Two a year are wanted of the piece that joins a rover's zoom camera to its tilt servo.

Datum: the tilt axis, midway between the horns, with the camera level above it.
- Horns: one driven, one idle, outer faces 41.5 mm apart. Each has four M2.5 threads on a 16 mm circle, at 45° to the vertical.
- Camera: two M4 threads 20 mm apart across, reached from below through a 2 mm plate. The plate's underside may lie up to 45 mm above the axis.
- The servo's body between the horns reaches 12 mm ahead of the axis, 38.6 behind, and 17.8 above and below.
- Its screw heads, 4.5 mm wide, stand out to 22.3 mm at each side, 22 and 33 mm behind the axis and 7 above and below it.
- Travel: 60° down, 30° up.
- Camera and lens: 0.7 kg, about 83 mm above the axis. Servo peak: 3.7 N·m.
- Outdoors, dew.

A U of 2 mm sheet grips both horns and gives the camera a flat seat in one piece. 5052-H32 bends well at a 2 mm inside radius. The blank is laser cut and folded twice, then anodised.

The legs stand 41.5 mm apart inside, to lie on the horns, and the seat comes 38 mm above the axis. Holding both ends of the axis keeps the 0.7 kg from twisting a single leg.

The leg's width is the tight size. At 30° up it swings toward the servo's screw heads. The nearest lies 22 sin 60° - 7 cos 60° = 15.6 mm from the leg's middle line, or 13.3 mm to the edge of its head. A leg 26 mm wide passes with 0.3 mm to spare. Its free end is rounded about the axis.

Each leg has an 8 mm hole at the axis and a second one nearer the seat.

The part in CadQuery (millimetres):

```python
"""Tilt bracket, drawn upside down: the camera's seat lies on z = 0, the legs point up, and the tilt axis runs along y at z = 38."""

import math
import cadquery as cq

CLEARANCE = {2.5: 2.9, 3: 3.4, 4: 4.5, 5: 5.5, 6: 6.6}


def circle_points(diameter, count, first=0.0):
    turns = [math.radians(first + 360 * k / count) for k in range(count)]
    return [(diameter / 2 * math.cos(a), diameter / 2 * math.sin(a)) for a in turns]


SHEET_T, SHEET_R = 2, 2
SERVO_H = 35.5
HORN_T = 3
HORN_SCREWS = circle_points(16, 4, 45)
BRACKET_W = 26
BRACKET_RISE = 36
LENS_SCREWS = [(0, -10), (0, 10)]

BRACKET_SPAN = SERVO_H + 2 * HORN_T + 2 * SHEET_T

half, axis = BRACKET_W / 2, BRACKET_RISE + SHEET_T

inside = (
    cq.Workplane("XY")
    .workplane(offset=SHEET_T)
    .box(BRACKET_W, BRACKET_SPAN - 2 * SHEET_T, axis + half, centered=(True, True, False))
    .edges("|X and <Z")
    .fillet(SHEET_R)
)
lens_holes = cq.Workplane("XY").pushPoints(LENS_SCREWS).circle(CLEARANCE[4] / 2).extrude(SHEET_T)
horn_holes = (
    cq.Workplane("XZ", origin=(0, 0, axis))
    .pushPoints(HORN_SCREWS)
    .circle(CLEARANCE[2.5] / 2)
    .extrude(BRACKET_SPAN / 2, both=True)
)
leg_holes = (
    cq.Workplane("XZ")
    .pushPoints([(0, axis), (0, 17)])
    .circle(8 / 2)
    .extrude(BRACKET_SPAN / 2, both=True)
)

bracket = (
    cq.Workplane("XY")
    .box(BRACKET_W, BRACKET_SPAN, axis + half, centered=(True, True, False))
    .edges("|X and <Z")
    .fillet(SHEET_R + SHEET_T)
    .cut(inside)
    .edges("|Y and >Z")
    .fillet(half - 1)
    .cut(lens_holes)
    .cut(horn_holes)
    .cut(leg_holes)
)

result = bracket
```
